This yoke closes the magnetic circuit of a 40 kVA welding transformer, once the coils have been slid over the core's middle limb. It meets the three limb ends of an E-shaped core in one plane, all 160 mm high: the middle one is 120 mm wide, the outer ones 60 mm, with windows of 75 mm between them, and the middle limb's 64 turns take 380 V at 50 Hz. Frames above and below clamp it with bars that lie from 5 to 65 mm beyond that plane, drawn together by M12 rods 213 mm to either side of the middle; we build 60 transformers a year, with one yoke each.

The middle limb's flux splits in the yoke, half to each side, so the yoke needs half that limb's width: 60 mm. The flux is 380 / (4.44 x 50 x 64) = 0.0267 Wb, and half of it over 0.06 x 0.16 m gives 1.4 T, the same as in the limbs.

Alternating flux would drive eddy currents through a solid block. I use 0.5 mm electrical steel, M400-50A, with the sheets lying in the plane of the flux, stacked to 160 mm and bonded. Each sheet is a plain rectangle of 60 x 390 mm, so a shear cuts it and no die is needed.

The length of 390 mm ends flush with the outer limbs. The clamping rods then pass 12 mm beyond the yoke's ends, so it needs no holes, which would narrow the flux's path. The frames' bars bear on 55 of its 60 mm.

The model, in build123d:

```python
"""Core yoke."""

from build123d import *

LIMB, YOKE, STACK, WINDOW = 120, 60, 160, (130, 75)
CORE_HALF = LIMB / 2 + WINDOW[1] + YOKE


def block(x, y, z, mode=Mode.ADD):
    """A box between limits; a single number is a half width."""
    x, y, z = (sorted(v) if isinstance(v, tuple) else (-v, v) for v in (x, y, z))
    with Locations((x[0], y[0], z[0])):
        Box(x[1] - x[0], y[1] - y[0], z[1] - z[0], align=Align.MIN, mode=mode)


with BuildPart() as p:
    block((0, YOKE), CORE_HALF, STACK / 2)

result = p.part
```
